- Carries the side thrust of a clamp's linkage into a fixed hardened track while it travels 76.5 mm along it.
- Axis: a hardened pin of 15.97 mm, its end 18.6 mm from the mechanism's mid-plane.
- Bearing: 28 loose needles, 2 × 11.8 mm, directly on the pin. They must not rub on the housing.
- Tracks: two parallel faces 26.1 mm apart, one on each side.
- Stop: a fixed, hardened 5 mm pin that the roller's outside meets when the clamp locks, with their axes 15.5 mm apart. The outside diameter so sets where the linkage locks.
- Axial room: from a clevis cheek at 6.0 mm to the housing's floor at 18.8 mm from the mid-plane.
- Load: 14.3 kN, standing still, with the clamp locked; far less when rolling.
- Greased for life. Two per clamp, 12,000 a year.

This is in effect the outer ring of a needle bearing, so it is made like one: 100Cr6 turned from bar, hardened to 60 HRC, then ground inside and out. Softer steel would take dents from the needles under 14.3 kN.

The sizes follow from the gap. An outside diameter of 26 mm leaves 0.1 mm between the tracks, so it rolls on one and is free of the other. The bore is 20 mm, the pin's nominal 16 plus two needles, and the wall is 3 mm. The width of 12.6 mm leaves 0.2 mm of axial play.

Loose needles would wander out toward the housing. A lip 0.7 mm thick closes that end, with a 16.5 mm hole for the pin. It leaves a pocket 11.9 mm deep for the 11.8 mm needles. The other end is open for filling, and the clevis covers it. Edges are broken 0.4 mm so they do not cut into the track.

A grinding wheel cannot reach into a sharp corner at the lip. It would leave a ridge under the needles' ends, and they have only 0.03 mm of play across the bearing. So the bore ends in a relief groove against the lip, 1 mm wide and 0.3 mm deep, with 2.7 mm of wall around it. That leaves 10.5 mm of ground bore, on which the needles' static rating is about 23 kN, against the load of 14.3 kN.

The part in build123d (millimetres):

```python
"""Roller. z = 0 is its open end, which faces the clevis."""

from build123d import *

CLEVIS_PIN = 16
NEEDLE_D = 2
ROLLER_D = 26
ROLLER_W = 12.6
ROLLER_EDGE = 0.4
ROLLER_LIP = (16.5, 0.7)
ROLLER_RELIEF = (1, 0.3)  # the grinding wheel runs out in it, against the lip: width, depth
ROLLER_BORE = CLEVIS_PIN + 2 * NEEDLE_D


def outline(corners, plane=Plane.XY):
    """A face through corners (x, y) or (x, y, radius)."""
    points = [c[:2] for c in corners]
    area = sum(a[0] * b[1] - a[1] * b[0] for a, b in zip(points, points[1:] + points[:1]))
    with BuildSketch() as sketch:
        Polygon(*(points if area > 0 else points[::-1]), align=None)
        for x, y, *radius in corners:
            if any(radius):
                fillet(sketch.vertices().sort_by_distance((x, y, 0))[0], radius[0])
    return plane * sketch.sketch


def turned(*profile):
    """A solid about Z through (diameter, z)."""
    with BuildPart() as part:
        revolve(outline([(d / 2, z) for d, z in profile], Plane.XZ), Axis.Z)
    return part.part


(lip_d, lip_t), (relief_w, relief_deep), e = ROLLER_LIP, ROLLER_RELIEF, ROLLER_EDGE
relief_d = ROLLER_BORE + 2 * relief_deep
with BuildPart() as roller:
    add(turned((ROLLER_BORE + 2 * e, 0), (ROLLER_D - 2 * e, 0), (ROLLER_D, e), (ROLLER_D, ROLLER_W - e), (ROLLER_D - 2 * e, ROLLER_W),
               (lip_d, ROLLER_W), (lip_d, ROLLER_W - lip_t), (relief_d, ROLLER_W - lip_t), (relief_d, ROLLER_W - lip_t - relief_w),
               (ROLLER_BORE, ROLLER_W - lip_t - relief_w), (ROLLER_BORE, e)))

result = roller.part
```
